In a hanging clamp tool, this part carries the sleeve of one arm from an upright carriage plate. Below it lies a steel plate 250 mm long and 46 mm wide, on top of the sleeve. The carriage plate stands along one long edge of it, its near face 1 mm outside that edge, with two M12 bolts 20 mm above the steel plate's top, 12 and 208 mm from its inner end. The carriage plate reaches to 223 mm from that end. An M6 adjusting screw sits in the steel plate, 15 mm from that end and 10.5 mm in from the same long edge. Clamping pushes the arm with 495 N along the sleeve, 522 mm below the bolts, and about 200 N of weight hangs up to 47 mm to the side. The arm must come off for service. Yearly need: 24.

The bolts' wide spacing does most of the work here. The clamping moment is 495 N × 522 mm = 258 N m, and over 196 mm it loads each bolt with only 1.3 kN. A flat strip is enough: 5 mm S355, laser-cut, welded upright on the steel plate and powder coated.

It is 223 mm long, to end with the carriage plate, and 34 mm high. That puts 14 mm above the bolt centres and leaves an M12 nut almost 10 mm above the steel plate, with room for the weld. The strip's outer face stands 1 mm over the steel plate's edge, to lie against the carriage plate. That leaves only 3.5 mm between its inner face and the hole of the M6 screw, so the inside weld is left out for 12 mm beside it. The inner bolt's nut also sits over this screw, with less than 10 mm of height for a key, so the screw has to be set before the strip is bolted on, and later only with the strip unbolted.

The side load bends the strip across its thickness, and only two bolts hold it. If just 25 mm of its length works at each, 200 N × 47 mm over 50 × 5² / 6 mm³ is about 45 MPa, still far below the steel's 355 MPa. The 12.5 mm holes give the bolts a little room for weld distortion, and the top corners are rounded to 6 mm.

The part in CadQuery (millimetres):

```python
"""Hanger of the left arm. x runs along the sleeve and y is up: the steel plate's inner end is at x = -32 and its top at y = 24. z runs through the thickness, toward the carriage plate."""

import cadquery as cq

CLEAR = {2.5: 2.9, 3: 3.4, 4: 4.5, 5: 5.5, 6: 6.6, 8: 9, 10: 11, 12: 12.5}  # clearance hole for each thread size
FRAME_L = 610
BUFFER_H = 15
OPEN = 35
SLEEVE = 40
SLEEVE_L = 250
SLEEVE_X = -282
SLEEVE_PLATE_T = 4
UPRIGHT_XS = (BUFFER_H + OPEN - FRAME_L / 2, -26)
HANGER_T, HANGER_TOP, HANGER_BOLT, HANGER_BOLT_XS, HANGER_BOLT_Z = 5, 58, 12, (-240, -44), 44
HANGER_FOOT = SLEEVE / 2 + SLEEVE_PLATE_T

HANGER_BOLT_AT = [(x, HANGER_BOLT_Z) for x in HANGER_BOLT_XS]

plate = (
    cq.Workplane("XY")
    .moveTo(UPRIGHT_XS[0], HANGER_FOOT)
    .rect(SLEEVE_X + SLEEVE_L - UPRIGHT_XS[0], HANGER_TOP - HANGER_FOOT, centered=False)
    .pushPoints(HANGER_BOLT_AT)
    .circle(CLEAR[HANGER_BOLT] / 2)
    .extrude(HANGER_T)
    .edges("|Z and >Y")
    .fillet(6)
)

result = plate
```
